On our belt sander the user steers the belt by skewing the idler's axle. Your part is the thumb wheel that does it. It works in an M5 thread behind a steel tab, and its tip pushes on the axle. From the tab's face on the wheel's side, the axle lies 25 mm beyond, and a coil spring, 8 mm outside and 17 mm long as fitted, fills the space back to the wheel. Travel is 1.5 mm each way from there.

The wheel sits in an opening in a cover. The opening reaches 15.7 mm to each side of the screw's axis, and from 2.5 to 36 mm from the tab. Freeing the belt slides the tab, wheel and axle together 8 mm toward the opening's far end. Behind the wheel, the wall of the fork that carries the tab lies 15 mm from the screw's axis. Users turn it with a thumb while the belt runs, in wood dust. The axle pushes back with about 60 N. One per machine, 20,000 a year.

The tip must reach 17 + 25 = 42 mm past the wheel's face, and a thread in plastic would wear against 60 N. So a standard M5 x 45 hexagon bolt, threaded up to its head (ISO 4017), does the pushing, and glass-filled nylon is moulded over its head. A part-threaded one is plain for its first 29 mm and would jam in the thread behind the tab. The hexagon carries the torque. The nylon lies 3 mm deep under the head, which leaves exactly the 42 mm, and gives the spring a flat seat.

Turning an M5 thread under 60 N takes about 0.2 x 5 x 60 = 60 N mm. On a 28 mm wheel that is 4 N at the rim, easy for a thumb. The diameter also leaves 1.7 mm to each side of the opening, and 1 mm to the fork's wall.

Eight scallops give grip when dusty. The wheel is 8.5 mm thick and cored round a 12.5 mm hub, so that the nylon stays even and the head keeps about 1.5 mm of cover at its corners.

The model, in CadQuery:

```python
"""Tracking wheel. Moulded over an M5 hexagon bolt.

z = 0 lies under the bolt's head. The bolt points down, and the tab's face is at z = -20.
"""

from math import cos, radians
import cadquery as cq

track_length = 45
HEX = {5: (8, 3.5), 6: (10, 4)}


def make_hex_bolt(d, length):
    flats, height = HEX[d]
    head = cq.Workplane("XY").polygon(6, flats / cos(radians(30))).extrude(height)
    shank = cq.Workplane("XY").circle(d / 2).extrude(-length)
    return head.union(shank)


bolt = make_hex_bolt(5, track_length)

# the rim plane, looking down into the wheel
rim = cq.Plane(origin=(0, 0, 5.5), xDir=(1, 0, 0), normal=(0, 0, -1))

wheel = cq.Workplane(rim).circle(14).extrude(8.5, taper=1)
notches = cq.Workplane(rim).polarArray(16.5, 22.5, 360, 8).circle(4).extrude(8.5, taper=-1)
core = cq.Workplane(rim).circle(10).extrude(6, taper=2)  # cored
post = cq.Workplane("XY", origin=(0, 0, -0.5)).circle(12.5 / 2).extrude(6, taper=2)

result = wheel.cut(notches).cut(core).union(post).cut(bolt)
```
